- Carries one label, 45 x 55 mm and under 1 g, by vacuum, and presses it on a carton with 90 N.
- Closed above by a flat plate. Four M3 screws come down through it at x ±19.5, y ±25.5 from the centre and project 4 mm.
- The air port in that plate is 5 mm wide, at x -11, y 18.5.
- A smooth film, 0.25 mm thick, will be stuck to the lower face, with holes to match.
- Blow tube rings stand at x 27.5, and the pad may be set 2 mm closer to them.
- Vacuum is 0.6 bar; a blow pulse may reach 4.5 bar.
- The label must cover every suction opening.
- 400 a year, with other patterns for other labels.

Other labels will need other hole patterns, which rules out a moulding tool. The pad is milled from aluminium 6061-T6, where a new pattern is only a new program.

It measures 49 x 60 mm, so the label is backed to its edges, and it still clears the blow tube's rings by 1 mm at the closest setting. Sixty-four holes of 1 mm stand on a 5 mm grid. The grid spans 36 mm each way, well inside the label. Together the holes hold 50 mm² x 0.06 MPa = 3 N.

The pad is 4.5 mm thick. A chamber of 40 x 42 mm, 1.5 mm deep, joins all the holes to the port and leaves a 3 mm floor, short enough for such fine drills. The chamber's 3.2 mm corners suit a 6 mm cutter. The four M3 threads lie outside it, and the screws end 0.5 mm short of the pad's lower face.

The part in build123d (millimetres):

```python
"""Pad."""

import math
from typing import NamedTuple
from build123d import *

X, Y, Z = Vector(1, 0, 0), Vector(0, 1, 0), Vector(0, 0, 1)
PITCH = {2: 0.4, 3: 0.5, 4: 0.7, 5: 0.8, 6: 1, 9.73: 0.907, 16: 1.5}
TAP_DRILL = {2: 1.6, 3: 2.5, 4: 3.3, 5: 4.2, 6: 5, 9.73: 8.8, 16: 14.5}
CLEARANCE = {2: 2.4, 3: 3.4, 4: 4.5, 5: 5.5}
COUNTERBORE = {3: 6, 4: 8, 5: 10}
CONE_HEAD = {3: 6.72, 4: 8.96}


class Block(NamedTuple):
    """The room that a piece or a feature takes, from the unit's datum."""

    x0: float
    x1: float
    y0: float
    y1: float
    z0: float
    z1: float

    @property
    def corner(self):
        return Vector(self.x0, self.y0, self.z0)

    @property
    def size(self):
        return Vector(self.x1, self.y1, self.z1) - self.corner


class Bore(NamedTuple):
    """A hole that starts at a face and runs along way."""

    at: Vector
    way: Vector
    d: float
    depth: float
    through: bool = False
    thread: float = 0
    pitch: float = 0
    thread_depth: float = 0
    counterbore: float = 0
    sink: float = 0
    countersink: float = 0
    reamed: bool = False


def drilled(d, way, spots, depth, through=False, **more):
    return [Bore(Vector(spot), way, d, depth, through, **more) for spot in spots]


def tapped(size, way, spots, thread_depth, depth=0, through=False):
    depth = depth or thread_depth + math.ceil(4 * PITCH[size]) / 2
    return drilled(TAP_DRILL[size], way, spots, depth, through, thread=size, pitch=PITCH[size], thread_depth=thread_depth)


class Fixing(NamedTuple):
    """A set of like screws: where their heads seat and which way they point."""

    standard: str
    size: int
    length: int
    way: Vector
    seats: list

    def on(self, face):
        """Where the screws cross a face, given by its coordinate along their axis."""
        sign = sum(self.way)
        return [Vector(seat) + self.way * (sign * face - self.way.dot(Vector(seat))) for seat in self.seats]

    def past(self, face):
        """How far a face lies beyond the seat."""
        return sum(self.way) * face - self.way.dot(Vector(self.seats[0]))

    def clearance(self, near, far):
        head = {}
        if self.past(near) < -0.01:
            head = dict(counterbore=COUNTERBORE[self.size], sink=-self.past(near))
        elif self.standard == "ISO10642" and self.past(near) < 0.01:
            head = dict(countersink=CONE_HEAD[self.size])
        return drilled(CLEARANCE[self.size], self.way, self.on(near), abs(far - near), True, **head)

    def threads(self, near, far=None):
        if far is not None:
            return tapped(self.size, self.way, self.on(near), abs(far - near), abs(far - near), True)
        return tapped(self.size, self.way, self.on(near), math.ceil(2 * (self.length - self.past(near) + 1.5 * PITCH[self.size])) / 2)


PAD = Block(42.5, 91.5, -92, -32, 65, 69.5)  # it clears the blow tube's rings at every setting
PAD_CORNER = 1.5
LID = PAD._replace(z0=PAD.z1, z1=PAD.z1 + 4)  # pad top plate
CHAMBER = Block(47, 87, -83, -41, PAD.z1 - 1.5, PAD.z1)
SUCTION_D, SUCTION_PITCH, SUCTION_ROWS = 1, 5, 8  # a pad is made for one label, which covers all its holes
SUCTION_AT = CHAMBER.corner + CHAMBER.size / 2
PAD_LANDS = (PAD.y0 + 4.5, PAD.y1 - 4.5)  # all screws stand outside the vacuum chamber
PAD_FIX = Fixing("ISO10642", 3, 8, -Z, [(x, y, LID.z1) for x in (PAD.x0 + 5, PAD.x1 - 5) for y in PAD_LANDS])
SKETCH_PLANES = {"x": Plane.YZ.offset, "y": lambda y: Plane.XZ.offset(-y), "z": Plane.XY.offset}
UP = (Align.CENTER, Align.CENTER, Align.MIN)


def outline(corners):
    """A face through corners (u, v) or (u, v, radius)."""
    with BuildSketch(mode=Mode.PRIVATE) as sketch:
        with BuildLine():
            Polyline([corner[:2] for corner in corners], close=True)
        make_face()
        for u, v, radius in (corner for corner in corners if len(corner) == 3 and corner[2]):
            fillet(sketch.vertices().sort_by_distance((u, v, 0))[0], radius)
    return sketch.sketch


def rectangle(u0, u1, v0, v1, radius=0):
    return [(u0, v0, radius), (u1, v0, radius), (u1, v1, radius), (u0, v1, radius)]


def prism(axis, start, end, shape, mode=Mode.ADD):
    """Extrudes an outline, or a sketch, in the two other coordinates from start to end along the axis."""
    face = outline(shape) if isinstance(shape, list) else shape
    extrude(SKETCH_PLANES[axis](start) * face, amount=end - start, dir={"x": X, "y": Y, "z": Z}[axis], mode=mode)


def facing(at, way, toward=None):
    """The place whose z points along way, and whose x points toward."""
    return Plane(origin=at, x_dir=toward, z_dir=way).location


def rod(at, way, d, long, mode=Mode.ADD):
    with Locations(facing(at, way)):
        Cylinder(d / 2, long, align=UP, mode=mode)


def drill(bores):
    for bore in bores:
        rod(bore.at, bore.way, bore.d, bore.depth, Mode.SUBTRACT)
        if bore.thread:
            rod(bore.at, bore.way, bore.thread, bore.thread_depth, Mode.SUBTRACT)
        if bore.counterbore:
            rod(bore.at, bore.way, bore.counterbore, bore.sink, Mode.SUBTRACT)
        if bore.countersink:
            with Locations(facing(bore.at, bore.way)):
                Cone(bore.countersink / 2, bore.d / 2, (bore.countersink - bore.d) / 2, align=UP, mode=Mode.SUBTRACT)


def from_corner(part, room):
    """The piece with the corner of its room as origin."""
    with BuildPart() as piece:
        with Locations(-room.corner):
            add(part)
    return piece.part


PAD_OUTLINE = rectangle(PAD.x0, PAD.x1, PAD.y0, PAD.y1, PAD_CORNER)
SUCTION_SPOTS = [(SUCTION_AT.X + spot.position.X, SUCTION_AT.Y + spot.position.Y) for spot in GridLocations(SUCTION_PITCH, SUCTION_PITCH,
    SUCTION_ROWS, SUCTION_ROWS)]


def perforated():
    with BuildSketch(mode=Mode.PRIVATE) as face:
        add(outline(PAD_OUTLINE))
        with Locations(SUCTION_SPOTS):
            Circle(SUCTION_D / 2, mode=Mode.SUBTRACT)
    return face.sketch


with BuildPart() as pad:
    prism("z", PAD.z0, PAD.z1, perforated())
    prism("z", CHAMBER.z0, CHAMBER.z1, rectangle(*CHAMBER[:4], 3.2), Mode.SUBTRACT)
    drill(PAD_FIX.threads(PAD.z1, PAD.z0))

result = from_corner(pad.part, PAD)
```
